A small T-shaped driver goes with a skateboard tool, and this is the top of the T. One end must fit hexagon sockets of 7/32 in (5.56 mm), the other those of 1/8 in (3.18 mm). A 6 mm round shank is welded square to the middle of its length and is then the lever; its end will be shaped to suit your bar. For the shank's own tip, this bar is the finger grip.

Either end takes 3 N m. Stored, the bar lies in a groove 6.8 mm wide with closed ends 61 mm apart, and drops in by hand. The finished driver is hardened and gets about 0.01 mm of plating on each face. It is used outdoors. We build 50,000 drivers a year, one bar in each.

Drawn 5.5 mm hexagon stock is already the 7/32 in key: 0.056 mm under the nominal size, less about 0.02 mm for plating. So most of the bar is left as drawn, and its flats give the shank a seat. At 59 mm it has 1 mm to spare at each end of the groove.

The other end is turned to 3.7 mm, and a hexagon of 3.135 mm across flats is milled on its last 5.5 mm. That is 0.04 mm under 1/8 in, again for the plating. Taken as a 3.135 mm round, it sees 16 x 3,000 / (π x 3.135³) = 500 MPa at 3 N m, so the steel is 42CrMo4, hardened after welding.

Between the two sizes, 2 mm of round neck and a cone with a 2.5 mm fillet avoid a sharp step beside the most stressed section. Both ends are chamfered to find their sockets.

The part in FreeCAD (millimetres):

```python
"""Driver bar."""

from math import cos, radians, sin

import FreeCAD as App
import Part
from FreeCAD import Vector

INCH = 25.4
BAR_AF, BAR_L = 5.5, 59  # 7/32 in, with room for the plating
KEY_AF, KEY_L, KEY_CHAMFER = INCH / 8 - 0.04, 5.5, 0.4  # with room for the plating
KEY_NECK_D, KEY_NECK_L, KEY_NECK_R, KEY_CONE_L = 3.7, 2, 2.5, 1.5


def across_corners(af):
    return af / cos(radians(30))


def bar_profile():
    """The turned outline of the driver's bar, from its 7/32 in end to its 1/8 in end."""
    corner, neck, cone = across_corners(BAR_AF) / 2, KEY_NECK_D / 2, BAR_L - KEY_L - KEY_NECK_L
    return [(BAR_AF / 2 - KEY_CHAMFER / 2, 0), (corner, corner - BAR_AF / 2 + KEY_CHAMFER / 2), (corner, cone - KEY_CONE_L),
            (neck, cone), (neck, BAR_L - KEY_CHAMFER), (neck - KEY_CHAMFER, BAR_L)]


def hex_prism(af, z, length):
    r = across_corners(af) / 2
    points = [Vector(r * cos(radians(a)), r * sin(radians(a)), z) for a in range(0, 360, 60)]
    return Part.Face(Part.makePolygon(points + points[:1])).extrude(Vector(0, 0, length))


outline = [Vector(x, 0, z) for x, z in [(0, 0), *bar_profile(), (0, BAR_L), (0, 0)]]
turned = Part.Face(Part.makePolygon(outline)).revolve(Vector(0, 0, 0), Vector(0, 0, 1), 360)
neck_center = Vector(0, 0, BAR_L - KEY_L - KEY_NECK_L)
neck_edge = min(turned.Edges, key=lambda e: e.CenterOfMass.distanceToPoint(neck_center))
turned = turned.makeFillet(KEY_NECK_R, [neck_edge])

bar = hex_prism(BAR_AF, 0, BAR_L - KEY_L)
bar = bar.fuse(hex_prism(KEY_AF, BAR_L - KEY_L, KEY_L)).removeSplitter()
bar = bar.common(turned)

result = bar
Part.show(result)
```
